- Track guard on the right flank of a toy tank, which is also a robot's chest.
- Datum: the axis of the one screw that holds it, at the flank's flat face. Directions are the robot's.
- Screw: 7.6 mm shank. Under its head sits a hexagonal collar, 12 mm across flats, whose inner end lies 3 mm out from the flank.
- Flank: 1.1 mm wall, with two 11.6 mm holes: one 20 mm forward and 0.5 mm up, the other 64 mm aft and 7 mm up.
- Above it run two 19 mm wheels, with axles 31 mm up, 10 mm forward and 37 mm aft. They must stay clear of the guard.
- Children grip both guards to pull units apart, against up to 15 N. It must not swing round its screw.
- ISO 8124-1: no 6 to 12 mm finger hole in a wall thinner than 1.58 mm.
- 100,000 a year.

One screw can't stop a long guard from turning, so the two flank holes do it. The cover has a tube at each, 11.4 mm outside, which reaches 0.9 mm into the 1.1 mm wall. The far one is 64 mm from the screw, so little force falls on it.

The tubes stay open as 9 mm ports. With their raised rims they are 5.4 mm long, well over the 1.58 mm that the finger rule asks.

The body is a shallow tray, 4 mm deep with 1.2 mm walls, injection moulded in ABS. Its outer edge is rounded at 2 mm for the grip. The top edge stays just under the wheels, whose lowest points are 21.5 mm above the screw.

A 15 mm boss carries the screw's load straight to the flank. Its outer end has a hexagonal recess, 12.3 mm across flats and 1 mm deep, which seats the collar 3 mm out and keeps it from turning. All this draws sideways in a plain two-part mould.

The part in build123d (millimetres):

```python
"""Right chest cover, drawn in its place on the robot: x to the robot's left, y aft, z up.

The brief's datum, the screw's axis at the flank's face, is at (-31, -12, 168).
"""

import math
from build123d import *

WALL = 1.2
DRAFT = 1.0
PLAY = 0.15
PANE = 0.25
TOY_SHANK_D = 7.6
TOY_HOLE = TOY_SHANK_D + 2 * PLAY
CHEST_HALF = 31
CHEST_SCREW_AT = (-12, 168)
CHEST_PORTS = [(-32, 168.5), (52, 175)]
PORT_D = 9
COVER_T, COVER = 4, [(-44, 157, 6), (-42, 187, 9), (-10, 190, 20), (64, 188, 9), (64, 163, 9), (20, 157, 20)]


def point(on, u, v, level):
    return Vector({"x": (level, u, v), "y": (u, level, v), "z": (u, v, level)}[on])


def turn(u, v, angle, about=(0, 0)):
    c, s = math.cos(math.radians(angle)), math.sin(math.radians(angle))
    return about[0] + u * c - v * s, about[1] + u * s + v * c


def rect(u0, u1, v0, v1, r=0):
    return [(u0, v0, r), (u1, v0, r), (u1, v1, r), (u0, v1, r)]


def hexagon(flats, at=(0, 0)):
    return [turn(0, flats / math.sqrt(3), 60 * k, at) for k in range(6)]


def sketch(corners, level=0.0, on="z", inset=0.0):
    """The face inside an outline, with its corners rounded, moved in by inset."""
    spots = [Vector(c[0], c[1]) for c in corners]
    hand = math.copysign(1, sum(p.cross(q).Z for p, q in zip(spots, spots[1:] + spots[:1])))
    rounds = []
    for before, here, after, corner in zip(spots[-1:] + spots, spots, spots[1:] + spots[:1], corners):
        a, b = (here - before).normalized(), (after - here).normalized()
        here += Vector(-a.Y - b.Y, a.X + b.X) * (hand * inset / (1 + a.dot(b)))
        radius = corner[2] - inset * math.copysign(1, a.cross(b).Z * hand) if corner[2:] and corner[2] else 0
        half = math.radians(a.get_angle(b)) / 2
        reach, crown = radius * math.tan(half), radius / math.cos(half) - radius
        three = [here - a * reach, here + (b - a).normalized() * crown, here + b * reach] if radius > 0.55 else [here]
        rounds.append([point(on, p.X, p.Y, level) for p in three])
    edges = []
    for this, following in zip(rounds, rounds[1:] + rounds[:1]):
        if len(this) == 3:
            edges.append(Edge.make_three_point_arc(*this))
        if (following[0] - this[-1]).length > 1e-6:
            edges.append(Edge.make_line(this[-1], following[0]))
    return Face(Wire(edges))


def finish(solid, way, edge, bevel):
    rim = solid.faces().sort_by(Axis((0, 0, 0), way))[-1].edges()
    return solid.fillet(edge, rim) if edge else solid.chamfer(bevel, None, rim) if bevel else solid


def pad(corners, start, end, on="z", draft=DRAFT, inset=0.0, edge=0.0, bevel=0.0):
    """An outline extruded from start to end, narrowing by draft, with its far edge rounded or bevelled."""
    way = point(on, 0, 0, end - start)
    solid = Solid.extrude(sketch(corners, start, on, inset), way)
    if draft:
        sides = solid.faces().sort_by(Axis((0, 0, 0), way))[1:-1]
        solid = solid.draft(sides, Plane(point(on, 0, 0, start), z_dir=way), draft)
    return finish(solid, way, edge, bevel)


def peg(at, d, start, end, on="z", draft=0.5, edge=0.0, bevel=0.0):
    """A round pin of diameter d at start, narrowing by draft."""
    way, height = point(on, 0, 0, end - start), abs(end - start)
    base = Plane(point(on, *at, start), x_dir=point(on, 1, 0, 0), z_dir=way)
    solid = Solid.make_cone(d / 2, d / 2 - height * math.tan(math.radians(draft)), height, base) if draft else Solid.make_cylinder(d / 2, height, base)
    return finish(solid, way, edge, bevel)


def common(first, *others):
    for other in others:
        first = Compound(first.intersect(other).solids())
    return first.solids()[0] if len(first.solids()) == 1 else first


def remove(*solids):
    add(list(solids), mode=Mode.SUBTRACT)


def grow(*solids, within=None):
    add([common(s, within) for s in solids] if within else list(solids))


hand = -1

face = CHEST_HALF + COVER_T
with BuildPart() as cover:
    grow(pad(COVER, CHEST_HALF, face, "x", edge=2))
    remove(pad(COVER, CHEST_HALF - 1, face - WALL, "x", inset=WALL))
    grow(*(peg(at, PORT_D + 2.4, face - 1, CHEST_HALF - WALL + 0.3, "x") for at in CHEST_PORTS), peg(CHEST_SCREW_AT, 15, face - 1, CHEST_HALF, "x"))
    grow(*(peg(at, PORT_D + 3.6, face, face + 0.5, "x", 20) for at in CHEST_PORTS))
    remove(*(peg(at, PORT_D, face + 1, CHEST_HALF - 3, "x") for at in CHEST_PORTS), peg(CHEST_SCREW_AT, TOY_HOLE + 0.1, face + 1, CHEST_HALF - 1, "x"))
    remove(pad(hexagon(12.3, CHEST_SCREW_AT), face + 0.1, face - 1, "x"), pad(rect(0, 36, 164.3, 165.7), face + 1, face - PANE, "x"),
           pad([(-8, 178), (9, 178), (13, 181), (40, 181), (40, 179.8), (13.4, 179.8), (9.4, 176.8), (-8, 176.8)], face + 1, face - PANE, "x", 0))
    if hand < 0:
        mirror(about=Plane.YZ, mode=Mode.REPLACE)

result = cover.part
```
